- The job: carry one side of a 265 kg floor-standing transformer, and hold its slotted floor 76 mm up so that air can enter from below.
- Datum: on the ground under the product's centre; x right, y rearward, z up, in mm. The right-hand foot is described; the same piece, turned half round, serves on the left.
- Ground or pallet: M10 studs at x = 298.5, y = ±203, standing 27 high and not exactly placed.
- Case floor: underside at z = 76, with M8 bolts at y = ±170 and the core's M10 mount bolts at y = ±110, all at x = 298.5.
- Room: air slots begin inboard at x = 217.5; the case floor ends at x = 339.7 and y = ±264.6.
- Load: 1,300 N at rest. In freight, a 2 g knock pushes its top sideways with 2,300 N. The whole knock, 4,600 N, acts on the core 446 mm above the two feet, whose bolt lines are 597 mm apart, so it also presses the foot on the far side down with another 3,440 N and lifts the near one as much.
- Spanners must reach every bolt from outside the case. It may stand in the wet.
- 4,000 a year.

Two levels have to be joined, with bolts in both and a hard sideways push between them. A channel does that in one piece: S235 sheet, laser cut, bent twice and powder coated. It opens outward, so a spanner reaches the stud nuts and the bolt heads under the case floor from the side.

The knock sizes the web. On the foot that is pressed down, the push bends it by 2,300 N x 76 mm; weight and tipping bear 30 mm out from the web and add 4,740 N x 30 mm. With the foot 521 mm long, 10 gauge sheet would see 317,000 N mm / (521 x 3.42² / 6) = 312 MPa, against a yield of 235: a third too much. The sheet is therefore 4.76 mm thick, which sees 161, and is bent to an inside radius of 6 mm so that it doesn't crack. In this thicker flange, mount bolts 40 mm long would stand only 1 mm out of their lock nuts, so the core's designer is asked for M10 x 45.

All holes lie on one line, 31.5 mm from the back of the web, halfway across the 63 mm flanges. The core's mounts therefore stand over the foot and don't load the thin case floor. The stud holes are 14.3 mm, which lets an M10 stud stand about 2 mm off its place in any direction.

The part in CadQuery (millimetres):

```python
"""Foot. A channel, open to +x. Origin: on the floor, under the back of the web."""

import cadquery as cq

FOOT_H, FOOT_W, FOOT_L = 76, 63, 521
FOOT_T, FOOT_R, FOOT_CORNER = 4.76, 6, 2  # 3/16 in: in a freight knock, 10 gauge would yield
FOOT_X = 267  # back of the web
ANCHOR_X, ANCHOR_Y = 298.5, 203  # 23.5 x 16 in
ANCHOR_HOLE = 14.3
FOOT_BOLT_Y = 170
CLEAR = {6: 6.6, 8: 9, 10: 11, 12: 13.5}  # holes for bolts
MOUNT_Y = 110

inside = (
    cq.Workplane("XY")
    .box(FOOT_W, FOOT_L, FOOT_H - 2 * FOOT_T, centered=(False, True, False))
    .edges("|Y and <X")
    .fillet(FOOT_R)
    .translate((FOOT_T, 0, FOOT_T))
)

foot = (
    cq.Workplane("XY")
    .box(FOOT_W, FOOT_L, FOOT_H, centered=(False, True, False))
    .edges("|Y and <X")
    .fillet(FOOT_R + FOOT_T)
    .cut(inside)
    .edges("|Z and >X")
    .fillet(FOOT_CORNER)
)

foot = (
    foot.copyWorkplane(cq.Workplane("XY"))
    .pushPoints([(ANCHOR_X - FOOT_X, -ANCHOR_Y), (ANCHOR_X - FOOT_X, ANCHOR_Y)])
    .circle(ANCHOR_HOLE / 2)
    .cutBlind(FOOT_T)
)

for y, bolt in ((MOUNT_Y, 10), (FOOT_BOLT_Y, 8)):
    foot = (
        foot.copyWorkplane(cq.Workplane("XY", origin=(0, 0, FOOT_H)))
        .pushPoints([(ANCHOR_X - FOOT_X, -y), (ANCHOR_X - FOOT_X, y)])
        .circle(CLEAR[bolt] / 2)
        .cutBlind(-FOOT_T)
    )

result = foot
```
